A crank sleeve in a fishing reel turns on a fixed post, which is yours to design. Take z = 0 at the face of the brass carrier plate it stands on.

The plate is 1.5 mm thick and has a 5.0 mm hole for the post. Behind it, a spool turns 2 mm from the plate's back face. The sleeve's bore is 6.0 mm and ends at a shoulder at z 17.3. At its lower end is a 9.2 mm recess, whose floor must run on the post at z 0.8. A 1.5 mm cross pin in the sleeve keeps it from pulling off: the pin lies square to the post at z 14.5, its centreline 3 mm from the axis, and circles the post as the sleeve turns.

Gear teeth push the sleeve sideways with up to 195 N at z 4.8. The reel is greased but not sealed against salt water. 20,000 a year.

I take the whole 195 N on the post, although the sleeve may have help further out. The load acts 4.8 mm above the plate, so the weakest section, the 5 mm neck in the plate's hole, sees 195 × 4.8 / 12.3 = 76 MPa. Stainless 304 carries that easily and needs no plating that could wear off.

The 5.95 mm shank leaves 0.05 mm of play in the sleeve. A foot, 9 mm across and 0.8 mm high, gives the sleeve its running face and seats squarely on the plate. Below it, a 5 mm tenon passes through the hole and is spun over. That head is 0.8 mm high, well inside the 2 mm before the spool.

For the cross pin I turn a groove 2 mm wide and 4.3 mm across. The pin's inner side circles at 2.25 mm radius, 0.1 mm clear of the groove's floor. Above the groove, the end only retains the sleeve, so it is 5.6 mm across. It stops 0.5 mm short of the bore's end.

The rest is cold headed in two blows, which wastes little stainless.

The part in CadQuery (millimetres):

```python
"""Gear post. The carrier plate's face, z = 0 in the brief, lies at z = 3.5 here; the same way is up."""

import cadquery as cq

HEAD_RING_T = 2
BRIDGE_T = 1.5
DECK = HEAD_RING_T + BRIDGE_T  # the carrier plate's face, on which the post stands
POST_D = 5.95
POST_TENON = 5
POST_TOP = 20.3
POST_FOOT_D = 9
POST_FOOT_H = 0.8
POST_GROOVE, POST_GROOVE_D, POST_GROOVE_W, POST_END_D = 18, 4.3, 2, 5.6  # above the groove the post only keeps the sleeve on
POST = [(0, POST_TOP), (POST_END_D / 2 - 0.4, POST_TOP), (POST_END_D / 2, POST_TOP - 0.4),
        *[(d / 2, POST_GROOVE + side * POST_GROOVE_W / 2) for d, side in ((POST_END_D, 1), (POST_GROOVE_D, 1), (POST_GROOVE_D, -1), (POST_D, -1))],
        (POST_D / 2, DECK + POST_FOOT_H), (POST_FOOT_D / 2, DECK + POST_FOOT_H), (POST_FOOT_D / 2, DECK), (POST_TENON / 2, DECK), (POST_TENON / 2, HEAD_RING_T)]
RIVET_SPREAD = 1.35
RIVET_H = 0.8


def rivet_head(r, z, h):
    """Profile points of the head that is spun over on a tenon's end."""
    return [(r * RIVET_SPREAD, z), (r * RIVET_SPREAD, z + h / 2), (r, z + h), (0, z + h)]


result = (
    cq.Workplane("XZ")
    .polyline([*POST, *rivet_head(*POST[-1], -RIVET_H)])
    .close()
    .revolve(360, (0, 0, 0), (0, 1, 0))
)
```
